Please design the upper holder for a lift guide post, two a truck and 600 a year. The post is 24.9 mm in diameter, stands on the chassis floor and is dropped in from above. The holder keeps its head in line and is also the lift's top stop: a guide block, 48 fore and aft by 63 across, rises on the post and strikes the holder's underside with up to 9.8 kN.

From the post's axis, in mm:
- the side wall is 4 thick, and its inner face is 38.5 outboard, back from a point 45 forward, where it steps outward to 59 outboard at 58 forward;
- a cross wall 10 thick, 48 to 58 forward, ends level with the underside and reaches from 11 outboard to the side wall;
- a plate that rises with the load passes 24 behind.

The underside is 229 above the floor plate. A cover lies 16.5 above the underside. The post may have 0.1 of play.

The stop force decides this piece. It is a 15 mm plate of S355, laser cut and welded to the side wall and to the top of the cross wall, which holds it down.

If the side wall's weld carried everything, 9.8 kN at 38.5 mm would give 377 N m. Over a 64 mm long edge, 15 thick, that is about 158 MPa in the plate. The side wall is only 4 mm thick, though, and yields at about 61 N m (64 × 4² / 6 × 355 MPa), so the cross wall must keep the plate from tipping. Its weld is 33 mm long and must go through the full 10 mm: it then bears all 377 N m at about 208 MPa (10 × 33² / 6 = 1815 mm³), under the 355 MPa of S355. As the plate gives, the block also bears nearer the side wall, which shortens the lever. The 15 mm also leaves 1.5 mm under the cover.

The plate reaches 26 mm inboard of the post, so the block strikes it on both sides of the bore. Its rear edge is 19 mm behind the axis, 5 mm clear of the rising plate.

The 25 mm bore is reamed in line with the floor plate's seat after welding, because weld distortion would use up the 0.1 mm of play. A 0.5 mm lead-in at both ends helps the post in from above.

The model, in CadQuery:

```python
"""Post bracket, the right one; the left one is the same plate turned over.
It is drawn in the truck's frame: x runs rearward and y to the right, with the post's axis at x = -32, y = 283. z = 0 is halfway up the plate.
The skirt is the brief's side wall, and the shell is its cover."""

import math
import cadquery as cq

SHELL_T = 1.5
BODY_HALF, REAR_HALF = 367, 330
STEP_FROM, STEP_TO = -96, -72
SHELL_GAP = 3  # to the welded chassis, at the sides and behind
SKIRT_T = 4
SKIRT_R = 5
SKIRT_INSET = SHELL_T + SHELL_GAP  # from the shell's outside
FLOOR_REAR = -13
BULKHEAD_T = 10
BULKHEAD_REAR = -80
SHELF_REAR = BULKHEAD_REAR - BULKHEAD_T
WALL_SHOULDER = 294
POST_X = -32
POST_Y = 283
POST_D = 25
BRACKET_T = 15
LEAD_IN = 0.5

inner, front = POST_Y - 26, POST_X - 35

# The inside of the skirt, along the rear and the slanted step
room_inset = SKIRT_INSET + SKIRT_T
run, drop = STEP_TO - STEP_FROM, BODY_HALF - REAR_HALF
side = REAR_HALF - room_inset
step_start = BODY_HALF - room_inset * math.hypot(run, drop) / run  # the step's y at x = STEP_FROM
step_y = step_start - (SHELF_REAR - STEP_FROM) * drop / run
step_x = STEP_FROM + (step_start - side) * run / drop


def corner(x, y):
    """The upright edge at (x, y)."""
    return cq.selectors.NearestToPointSelector((x, y, 0))


result = (
    cq.Workplane("XY")
    .polyline([
        (FLOOR_REAR, inner),
        (FLOOR_REAR, side),
        (step_x, side),
        (SHELF_REAR, step_y),
        (SHELF_REAR, WALL_SHOULDER),
        (front, WALL_SHOULDER),
        (front, inner),
    ])
    .close()
    .extrude(BRACKET_T / 2, both=True)
    # Reamed hole with a lead-in at both ends
    .faces(">Z")
    .workplane(origin=(POST_X, POST_Y, 0))
    .hole(POST_D)
    .edges("%CIRCLE")
    .chamfer(LEAD_IN)
    .edges(corner(FLOOR_REAR, inner) + corner(front, WALL_SHOULDER) + corner(front, inner))
    .fillet(6)
    .edges(corner(step_x, side))
    .fillet(SKIRT_R + SKIRT_T)
)
```
